If the control fails, something must stop a welding robot's turret from swivelling past its range and tearing its cables. Design the piece on the turret that meets the base's fixed lug.

Datum is the turret's flat underside. The piece stands at 138 mm radius from the swivel axis, where the iron above is at least 50 mm deep and can be machined to suit. The base's deck lies 44 mm below datum, and its lug rises 16 mm from the deck. Below datum, the space between radii 125 and 152 mm is free.

The drive can push with 2,200 N m, which is 15.9 kN at this radius, and must not force its way past. In a faster crash the piece should give way gradually to spare the reducer, and may then be scrapped. It sits in the dry, dusty gap under the turret. We need 40 a year.

A stop that bends absorbs energy; a hard one passes the shock to the reducer or snaps. I use a plain pin of tough S355, turned and oiled, with no heat treatment.

It is 22.04 mm in diameter and 82 mm long. Forty millimetres are pressed into a 22 mm hole, and 42 mm stand out. That leaves 2 mm above the deck and a 14 mm overlap with the lug. Between radii 125 and 152 mm the pin keeps 2 mm on one side and 3 mm on the other.

The lug pushes about 35 mm from the hole's mouth. At this thickness S355 yields at 345 MPa. The fully plastic moment is 22³ / 6 × 345 = 612 N m, which takes about 17.5 kN there, and 22 kN once the bent pin leans on the lug's upper edge. The drive's 15.9 kN can start the surface yielding but can't fold the pin. Bent through 40° it absorbs at least 612 × 0.7 = 428 J.

Both ends have 1 mm chamfers, so either can be pressed in first.

The model, in CadQuery:

```python
"""Swivel stop pin, drawn upside down: z = 0 is the turret's underside, and z points down to the base's deck."""

import cadquery as cq

DOG_D = 22
DOG_SEAT = 40
DOG_L = 42

pin = (
    cq.Workplane("XY", origin=(0, 0, -DOG_SEAT))
    .circle((DOG_D + 0.04) / 2)
    .extrude(DOG_SEAT + DOG_L)
    .faces("<Z or >Z")
    .edges()
    .chamfer(1)
)

result = pin
```
